This piece sits between a levelling screw and a granite base, and passes up to 3.5 kN without turning when the screw is turned. Above it, a rubber disc 48 mm in diameter and 5 mm thick lies in a round socket in the stone, 52 mm wide at the narrowest and 12 mm deep. From below comes the screw's greased spigot, 13.8 mm in diameter and 10 mm long, with a 30 mm hexagon under it that must stay clear and within a spanner's reach. Five go into each machine, 600 a year.

The rubber fills 5 mm of the socket, which leaves 7 mm to hold the cap sideways. A 50 mm disc has 1 mm of play all round there. Its 1 mm edge chamfer leaves a 48 mm face, the size of the rubber, which spreads the load at 1.9 MPa.

The disc is 16 mm thick, so 9 mm stand below the stone and the hexagon stays in reach. A blind bore of 14 mm takes the spigot with 0.2 mm of play. It is 8 mm deep, so the 10 mm spigot bears on its floor and holds the hexagon 2 mm off. Another 8 mm of solid steel remain above.

The cap stands still because the rubber grips at a far larger radius than the greased spigot tip. It is turned from a slice of 11SMnPb30 bar, which machines quickly, and zinc-plated.

The part in CadQuery (millimetres):

```python
"""Jack cap. Stands in a socket of the granite, on the jack's greased spigot."""

import cadquery as cq

JACK_D = 50
JACK_CAP_T = 16
JACK_CAP_BORE = (14, 8)

result = (
    cq.Workplane("XY")
    .workplane(offset=-JACK_CAP_T)
    .circle(JACK_D / 2)
    .extrude(JACK_CAP_T)
    .edges("%CIRCLE")
    .chamfer(1)
    .cut(
        cq.Workplane("XY")
        .workplane(offset=-JACK_CAP_T)
        .circle(JACK_CAP_BORE[0] / 2)
        .extrude(JACK_CAP_BORE[1])
    )
)
```
